A magnet rotor that runs at up to 6500 r/min needs somewhere to put balancing putty at each end, and something to close off the ends of its magnets. One part should do both; 40,000 a year.

Measured from the shaft's axis, the core is 40.8 mm in diameter. Ten magnets round it reach a radius of 23.4 mm, and the stator's bore is 48.2 mm. The part lies flat on the core's end, is glued to it, and has to slide over a shaft seat of 19.06 mm. In front, only 2 mm separate the core from the bearing. At the rear the part is trapped between the core and a shaft collar of 22 mm, and takes the force when the core is pressed home.

A magnetic ring here would short the magnets' ends, so I choose 304 stainless strip, pierced and blanked, then tumbled to take off the burrs.

At 0.91 mm thick it leaves about 1.1 mm to the front bearing. The bore is 19.2 mm, 0.07 mm clear of the shaft seat all round. The outside is 45 mm: it covers most of each magnet's end and stays 1.6 mm from the stator.

Ten holes of 3.2 mm lie on a 36 mm circle, over the core and inside the magnets, so the core closes each hole's floor. Filled flush, a hole holds 7.3 mm³ of putty. That corrects only a small imbalance, so the stacks and magnets must already be well matched.

CAD program (FreeCAD, mm):

```python
"""Balance ring. Closes the magnets' ends; balancing putty goes into its holes."""

import math

import FreeCAD as App
import Part
from FreeCAD import Vector

POLES = 10
BALANCE_D, BALANCE_BORE, BALANCE_T, BALANCE_HOLE, BALANCE_CIRCLE = 45, 19.2, 0.91, 3.2, 36


def ring(outside, bore, height):
    return Part.makeCylinder(outside / 2, height).cut(Part.makeCylinder(bore / 2, height))


holes = []
for i in range(POLES):
    angle = 2 * math.pi * i / POLES
    center = Vector(BALANCE_CIRCLE / 2 * math.cos(angle), BALANCE_CIRCLE / 2 * math.sin(angle), 0)
    holes.append(Part.makeCylinder(BALANCE_HOLE / 2, BALANCE_T, center))

result = ring(BALANCE_D, BALANCE_BORE, BALANCE_T).cut(holes)
Part.show(result)
```
